When the drone's receiver mast is upright, something has to lock its hinge, and the user must be able to work it with bare fingers. Please design that piece. Heights are from the hinge pin.

The fixed fork is a split round, 9 mm in diameter, from 2.5 mm below the pin to 3.5 mm above. At its foot is a shoulder 11 mm in diameter. The mast above it has an M8 x 1.25 outside thread from 5.6 to 15.5 mm, then a 6.4 mm neck and a thin rod. To fold, the mast swings back by 90 degrees, and the lock must first move up out of the way without coming off. A flexible cable runs alongside. Its near side is 9.7 mm from the mast's axis at the hub, and it closes in on the rod higher up.

Landings put about 0.15 N m on the hinge. It is used outdoors; 150 a year.

A threaded sleeve locks the hinge and stays on the mast, so there is nothing to lose. Its lower 8.5 mm is bored to 9.1 mm and slides over the whole 6 mm of the fork. Its upper 8 mm is threaded M8 and engages the mast along its full length.

Screwed down, the sleeve seats on the fork's shoulder and pulls the mast up against its pin, which takes the play out of the hinge. A landing's 0.15 N m over 6 mm of fork is only 25 N, so strength does not set the size. Fingers do: the outside is 12 mm. The cable comes close to the sleeve's top and has to give way as the sleeve rises. The length comes to 16.5 mm.

About eight turns lift it 9.5 mm, off the thread and clear of the fork. From there it slides loose on the neck and rod. It is turned from 6061-T6 bar and anodised, with a 1 mm chamfer on top and a small lead-in at the bore.

The part in build123d (millimetres):

```python
"""Mast collar. z = 0 is its lower end, which sits 2.5 mm below the hinge pin when screwed down."""

from build123d import *

EDGE = 0.3
MAST_FORK = 9
NUT_M = 8
NUT_D = 12
NUT_H = 16.5
NUT_THREAD = 8
UP = (0, 0, 1)
ON_FLOOR = (Align.CENTER, Align.CENTER, Align.MIN)


def drill(places, way, diameter, depth, lead_in=0):
    """Holes in the part being built, from each place along way."""
    with Locations(*[Plane(origin=place, z_dir=way) for place in places]):
        Cylinder(diameter / 2, depth, align=ON_FLOOR, mode=Mode.SUBTRACT)
        if lead_in:
            Cone(diameter / 2 + lead_in, diameter / 2, lead_in, align=ON_FLOOR, mode=Mode.SUBTRACT)


with BuildPart() as collar:
    Cylinder(NUT_D / 2, NUT_H, align=ON_FLOOR)
    chamfer(collar.edges().filter_by(GeomType.CIRCLE).sort_by(Axis.Z)[-1], 1)
    drill([(0, 0, 0)], UP, NUT_M, NUT_H)
    drill([(0, 0, 0)], UP, MAST_FORK + 0.1, NUT_H - NUT_THREAD, EDGE)

result = collar.part
```
